- Keeps a 6004 ball bearing (20 × 42 × 12) from leaving its housing toward the inside of a robot's hull.
- Datum: the housing's inner face, on the axle's centre line. The bearing's outer ring lies flush with it.
- Housing: 66 mm across, with three free M5 threads on a 55 mm circle, 120° apart.
- The inner ring, 27 mm across, and a 25 mm axle collar turn inside and must not be touched.
- A sprocket hub turns 23 mm from the datum.
- Load: up to 600 N along the axle when the robot skids round a turn.
- Dry side of the seal.
- Needed: 80 a year.

The cover has to press on the outer ring and miss everything that turns. A 36 mm hole does both: it laps the 42 mm ring by 3 mm all round and clears the 27 mm inner ring by 4.5 mm.

Nothing here needs a third dimension, so it is a flat disc, laser cut from 3 mm 6061-T6 and tumbled. Its 66 mm outside matches the housing. Three 5.5 mm holes take M5 screws, each with 200 N of the 600 N thrust. Cover and button heads together stand less than 6 mm proud, well clear of the sprocket hub 23 mm away.

The part in build123d (millimetres):

```python
"""Bearing cover."""

from math import cos, radians, sin
from build123d import *

HOUSING_D = 66
HOUSING_BOLT_R = 27.5
COVER_T = 3
CLEAR = {3: 3.4, 4: 4.5, 5: 5.5, 6: 6.6, 8: 9}
CUT = Mode.SUBTRACT


def ring(radius, count, start=0):
    return [(radius * cos(radians(start + 360 * k / count)), radius * sin(radians(start + 360 * k / count))) for k in range(count)]


def circles(points, d, mode=CUT):
    with Locations(*points):
        Circle(d / 2, mode=mode)


with BuildPart() as cover:
    with BuildSketch():
        Circle(HOUSING_D / 2)
        Circle(18, mode=CUT)
        circles(ring(HOUSING_BOLT_R, 3, 30), CLEAR[5])
    extrude(amount=COVER_T)

result = cover.part
```
